Each side of a prefilter bay needs a ledge on which a 454 mm wide panel slides in and rests, pressed down by about 10 N of air load. The ledge is fixed to the inner face of a side rail, which is the datum together with the roof and the middle of the bay: 3.2 mm rivets at 0 and ±135 along, 7.5 up. That face is 1.5 mm from the edge of a centred panel. The rail's own 1 mm foot lies on the roof below, with a 1 mm inside bend radius and rivet tails 6 mm from the face. The front rail, 14 mm high, reaches to 187 mm before the middle, and the back rail's tab to 188 mm behind it. The panel must pass over the front rail without a step, and 4,000 pieces are needed a year.

The panel should slide level, so the ledge is 14 mm high, flush with the front rail. It is 15 mm wide and supports 13.5 mm of a centred panel; with the panel pushed fully to the other side, 12 mm remains.

A plain angle of 1 mm 304 carries 10 N easily and takes one bend after laser cutting. The upright leg stops 2 mm above the roof, which clears the rail's foot and its bend radius, so the leg lies flat on the rail. The rivet tails in the foot stand free under the ledge.

At 368 mm long, the runner ends 3 mm short of the front rail and 4 mm short of the back rail's tab. Three 3.4 mm holes match the side rail's rivets. The edges are brushed, because the panel's frame slides over them.

The part in OpenSCAD (millimetres):

```openscad
// Runner.

$fn = 96;

T = 1;
RIVET_HOLE = 3.4;
RUNNER_L = 368;
RUNNER_W = 15;
RUNNER_H = 14;
RAIL_RIVETS = [-135, 0, 135];
RUNNER_RIVET_Z = 7.5;
BEND_R = 2 * T;  // outside radius of the bend
eps = 0.01;

function arc(c, r, from, to, n = $fn / 4) =
    [for (i = [0 : n]) let (a = from + (to - from) * i / n) c + r * [cos(a), sin(a)]];

// Section of the sheet with a square bend, anticlockwise.
module folded() {
    bend = [BEND_R, RUNNER_H - BEND_R];
    polygon(concat(
        [[RUNNER_W, RUNNER_H]],
        arc(bend, BEND_R, 90, 180),
        [[0, 2 * T], [T, 2 * T]],
        arc(bend, BEND_R - T, 180, 90),
        [[RUNNER_W, RUNNER_H - T]]
    ));
}

// Rivet holes square to the upright wall.
module holes(d = RIVET_HOLE) {
    for (y = RAIL_RIVETS)
        translate([-eps, y, RUNNER_RIVET_Z])
            rotate([0, 90, 0])
                cylinder(d = d, h = T + 2 * eps);
}

difference() {
    rotate([90, 0, 0])
        linear_extrude(height = RUNNER_L, center = true)
            folded();
    holes();
}
```
